Please design the neck that joins a cryopump's gate valve to the underside of an aluminium 6061 vacuum vessel. Heights are measured down from that underside.

The vessel's floor is 30 mm thick and has a 211 mm bore, with a seat 219 mm across and 10 mm deep from below. The valve has a standard ISO-F200 face: twelve M10 threads on a 260 mm circle, sealed by a centring ring in a 213 mm recess.

The valve reaches 730 mm sideways and must pass under a frame beam and hose ladder, whose lowest face is 97 mm down; leave about 30 mm more for the hoses. The pump below it limits the valve face to 180 mm down.

Valve and pump weigh 44 kg and hang from the neck. Inside is vacuum to 1e-7 mbar, outside is room air. Two per machine, 24 a year.

The neck has to be welded to a 6061 vessel, so it is 6061-T6 too. I turn it from a rolled ring, which saves boring out a solid 285 mm bar. Sealing face, recess and bore come from one chucking, so they run true to each other.

The flange follows ISO-F200: 285 mm outside, 16 mm thick, a recess 213 x 4.5 mm and twelve 11 mm holes on 260 mm. Its face lies 130 mm below the vessel. With the centring ring, the valve's face then lies about 37 mm below the ladder, and the pump keeps 46 mm in hand.

The tube is 219 mm outside and 211 mm inside, and enters the vessel's seat by 10 mm, so it is 140 mm long overall. Its 4 mm wall is lightly loaded: outside pressure gives 0.101 x 109.5 / 4 = 2.8 MPa, and the hanging weight adds less than 1 MPa. After welding it is cleaned for vacuum and left bare.

The part in FreeCAD (millimetres):

```python
"""Pump neck. Its flange's face lies on z = 0 and its tube points up; the vessel's underside is at z = 130."""

import math
import FreeCAD as App
import Part
from FreeCAD import Vector

ISO_OD, ISO_THICK, ISO_RECESS, ISO_BORE, ISO_TUBE, ISO_CIRCLE = 285, 16, 213, 211, 219, 260  # ISO-F200
NECK = 130
NIPPLE_SEAT = 10


def polar(radius, angle):
    return radius * math.cos(math.radians(angle)), radius * math.sin(math.radians(angle))


def bolt_circle(d, count=4, start=45):
    return [polar(d / 2, start + 360 * k / count) for k in range(count)]


def drill(shape, d, a, b, at):
    return shape.cut([Part.makeCylinder(d / 2, b - a, Vector(x, y, a)) for x, y in at])


def turned(*profile):
    points = [Vector(r, 0, z) for r, z in profile]
    section = Part.Face(Part.makePolygon(points + points[:1]))
    return section.revolve(Vector(0, 0, 0), Vector(0, 0, 1), 360)


ISO_HOLES = bolt_circle(ISO_CIRCLE, 12, 15)
long = NECK + NIPPLE_SEAT

bore, tube = ISO_BORE / 2, ISO_TUBE / 2
part = turned((bore, 4.5), (ISO_RECESS / 2, 4.5), (ISO_RECESS / 2, 0), (ISO_OD / 2, 0), (ISO_OD / 2, ISO_THICK), (tube, ISO_THICK), (tube, long), (bore, long))
part = drill(part, 11, 0, ISO_THICK, ISO_HOLES)

result = part
Part.show(result)
```
